- The driver's footplate at the front of a ride-on sweeper.
- Datum: the middle of the cross member under the footplate's rear edge, on the centre line, at the frame's top; forwards and to the right count positive.
- Supports: front beam at 128 to 168; steering channel, ±140 wide, from 168 to 558.
- Behind it: the floor plate, 3 mm, welded to the frame at the same level. It shares the 40 mm wide cross member and begins at 0.
- Nose skin, 3 mm, around the edge: outer corners at (498, ±508) and (588, ±140), inner bends 68 and 40.
- It is lowered over the steering column and chain: 249 to 461, ±114.
- Pedal arms, 6 mm thick, at −230 and +215, sweep from 255 to 366 at this level and need end stops.
- Accelerator: M5 at 253 and 323, 293 and 357 to the right; its 4 mm lead passes at (353, 325), in a snap bush for a 10 mm hole.
- M6 screws: (223, ±112), (498 and 543, ±85).
- Load: a foot with 1,000 N. Rain. 200 a year.

The plate is flat and full of openings, so it is laser-cut from 3 mm S235, welded into the nose skin and coated with it. Its edge follows the skin's inner face, bends included, which locates it for welding.

The widest free bay is between channel and skin, about 365 × 375 mm. Resting on its edges, and without its openings, it gives 0.127 × 1,000 × 365²/(210,000 × 3³) = 3 mm under a foot, so I leave out ribs.

The opening for the column is 217 × 236 mm. It clears the column's head by 4 mm on each side and the chain by 2 mm, so the finished nose can drop over the steering.

At the rear the plate stops 2 mm short of the floor plate. A welded frame strays by about 1 mm, and the M6 holes give only 0.3 mm, so with both edges at 0 the nose could jam on the floor's edge. The plate still covers 18 mm of the cross member.

Each pedal gets a slot 9 mm wide and 111 mm long. The slot's ends are the pedal's stops, which saves separate brackets; the brake pedal normally ends sooner, on its drums. The accelerator's holes take pressed-in M5 nuts, since 3 mm is too thin to tap well.

The part in CadQuery (millimetres):

```python
"""Deck: the driver's footplate.

x = 0 is the rear axle, 592 behind the brief's datum, and the nose points to -x; the right side is +y.
z = 0 is the ground, 442 below the frame's top.
"""

from math import atan2, cos, degrees, hypot, radians, sin, tan
import cadquery as cq

DECK, UNDER = 445, 442  # top and underside of deck and floor
SKIN, SKIN_OUT = 3, 508  # the nose skin's thickness, and its outer face from the centre line
CROSS_X = (-592, -252)  # middles of the frame's cross members; the first is the brief's datum
FLOOR_GAP = 2  # from the floor plate's edge, which lies on the datum, for the frame's straying
CLEAR = {3: 3.4, 4: 4.5, 5: 5.5, 6: 6.6, 8: 9, 10: 11}  # clearance holes, ISO 273
CLINCH = {4: 5.4, 5: 6.4, 6: 8.7}
LEAD_HOLE = 10


def polar(r, degrees, centre=(0, 0)):
    return centre[0] + r * cos(radians(degrees)), centre[1] + r * sin(radians(degrees))


def grid(us, vs):
    return [(u, v) for u in us for v in vs]


def both(v, about=0):
    return about - v, about + v


def mirrored(half):
    """An outline that is symmetric about its first coordinate's axis, from its half."""
    return [*half, *[(u, -v) for u, v in reversed(half)]]


PEDAL_Y = (-230, 215)
DECK_SCREWS = grid([-815], both(112))
TOWER_SCREWS = grid((-1135, -1090), both(85))
PEDAL_PIVOT = (-795, 355)
COLUMN_FRONT = -1053


def span(a, b):
    return hypot(a[0] - b[0], a[1] - b[1])


def swung(p, centre, angle):
    """Where a point (x, z) goes as it turns about +y."""
    return polar(span(p, centre), degrees(atan2(p[1] - centre[1], p[0] - centre[0])) - angle, centre)


NOSE_FRONT = -1180
NOSE_FLAT = 140
NOSE_CORNER = -1090
PEDAL_KNEE = (-897, 487)
PEDAL_SWING = 20
PEDAL_BAR = 24
KNEE_R = 22
PEDAL_ANGLE = degrees(atan2(PEDAL_KNEE[1] - PEDAL_PIVOT[1], PEDAL_KNEE[0] - PEDAL_PIVOT[0]))
PEDAL_SLOT = (swung(PEDAL_KNEE, PEDAL_PIVOT, -PEDAL_SWING)[0] - KNEE_R,  # its two ends are the pedal's stops
              PEDAL_PIVOT[0] + (UNDER - PEDAL_PIVOT[1]) / tan(radians(PEDAL_ANGLE)) + PEDAL_BAR / 2 / sin(radians(PEDAL_ANGLE)))
THROTTLE_LEAD = (-945, 325)
THROTTLE_FEET = grid([-915], both(32, 325)) + grid([-845], both(32, 325))

# the plate fills the nose, inside its skin
rear = CROSS_X[0] - FLOOR_GAP
nose = mirrored([(rear + SKIN, -SKIN_OUT), (NOSE_CORNER, -SKIN_OUT), (NOSE_FRONT, -NOSE_FLAT)])
deck = (
    cq.Workplane("XY", origin=(0, 0, UNDER))
    .polyline(nose).close()
    .offset2D(-SKIN, "intersection")
    .extrude(DECK - UNDER)
    .edges("|Z and (not <X) and (not >X)").fillet(68)
    .edges("|Z and <X").fillet(40)
)

# opening for the steering column
column_start, column_end = COLUMN_FRONT - 3, -839
opening = (
    cq.Workplane("XY", origin=(0, 0, UNDER))
    .center((column_start + column_end) / 2, 0)
    .rect(column_end - column_start, 2 * 118)
    .extrude(DECK - UNDER)
    .edges("|Z").fillet(4)
)
deck = deck.cut(opening)

# pedal slots and holes
deck = (
    deck.faces(">Z").workplane(origin=(0, 0, DECK))
    .pushPoints([(sum(PEDAL_SLOT) / 2, y) for y in PEDAL_Y])
    .rect(PEDAL_SLOT[1] - PEDAL_SLOT[0], 2 * 4.5)
    .cutThruAll()
    .pushPoints(DECK_SCREWS + TOWER_SCREWS).hole(CLEAR[6])
    .pushPoints(THROTTLE_FEET).hole(CLINCH[5])
    .pushPoints([THROTTLE_LEAD]).hole(LEAD_HOLE)
)

result = deck
```
